Propeller and motor don't share a bolt circle, and we want something between them that stays on the motor when a propeller is changed.

Below: the motor's flat top, 25 across, with four M3 threads 5.2 deep on a 12 mm circle and a 3.95 mm pilot shaft standing 12.5 up from the middle. M3 x 8 cap screws, heads 5.5 across and 3 high, go there.
Above: the propeller's flat hub, 26 across and 4 thick, with a 4 mm bore and four holes for M3 on an 18 mm circle. M3 x 12 screws come down through a 2 mm cap and the hub. The pilot must centre the propeller as well. You may turn one circle against the other as you like.

Thrust 21 N, torque 0.6 N m, up to 6,000 rpm, outdoors. Four to a craft, 600 a year.

Running true matters most at 6,000 rpm, so it is turned from 6061-T6 bar, 24 across and 7 high, and faced on both sides. The 4 mm bore is held to H7, masked when anodising, and has a 0.3 lead-in at the motor's end. On the 3.95 pilot that leaves 0.05 to 0.06 of play, so the adapter sits at most about 0.03 off centre.

The motor's screws sink into 6.4 counterbores. 3.8 mm of metal stays under the heads, so 4.2 mm of thread engages in the motor, and the heads end 0.2 below the top face, clear of the propeller.

The propeller's screws have 6 mm left after cap and hub, and run in M3 threads cut through the 7 mm. At 0.6 N m each carries only 17 N sideways. I turn the two circles 45° apart, which leaves 1.7 mm between thread holes and counterbores. A changed propeller thus never disturbs the motor's own screws.

The model, in FreeCAD:

```python
"""Propeller adapter. Stays on the motor by four sunk screws of its own, and takes the propeller's screws in threads of its own."""

import math
import FreeCAD as App
import Part
from FreeCAD import Vector

CLEAR = {2: 2.2, 2.5: 2.7, 3: 3.4}  # clearance holes by thread
LEAD_IN = 0.3
BELL_PCD = 12
BELL_HOLES = [(BELL_PCD / 2 * math.cos(math.radians(a)), BELL_PCD / 2 * math.sin(math.radians(a))) for a in (45, 135, 225, 315)]
ADAPTER_SEAT, ADAPTER_SINK_D = 3.8, 6.4  # counterbores for M3 cap screws
ADAPTER_D = 24
ADAPTER_H = 7
PROP_PCD = 18
PROP_BORE = 4
PROP_HOLES = [(PROP_PCD / 2, 0), (0, PROP_PCD / 2), (-PROP_PCD / 2, 0), (0, -PROP_PCD / 2)]


def disc(d, z0, z1, x=0, y=0):
    """A round boss or hole from z0 to z1, at x, y."""
    return Part.makeCylinder(d / 2, z1 - z0, Vector(x, y, z0))


adapter = disc(ADAPTER_D, 0, ADAPTER_H)
adapter = adapter.cut(disc(PROP_BORE, 0, ADAPTER_H))
adapter = adapter.cut(Part.makeCone(PROP_BORE / 2 + LEAD_IN, PROP_BORE / 2, LEAD_IN))
for x, y in BELL_HOLES:
    adapter = adapter.cut(disc(CLEAR[3], 0, ADAPTER_SEAT, x, y))
    adapter = adapter.cut(disc(ADAPTER_SINK_D, ADAPTER_SEAT, ADAPTER_H, x, y))
for x, y in PROP_HOLES:
    adapter = adapter.cut(disc(3, 0, ADAPTER_H, x, y))

result = adapter.removeSplitter()
Part.show(result)
```
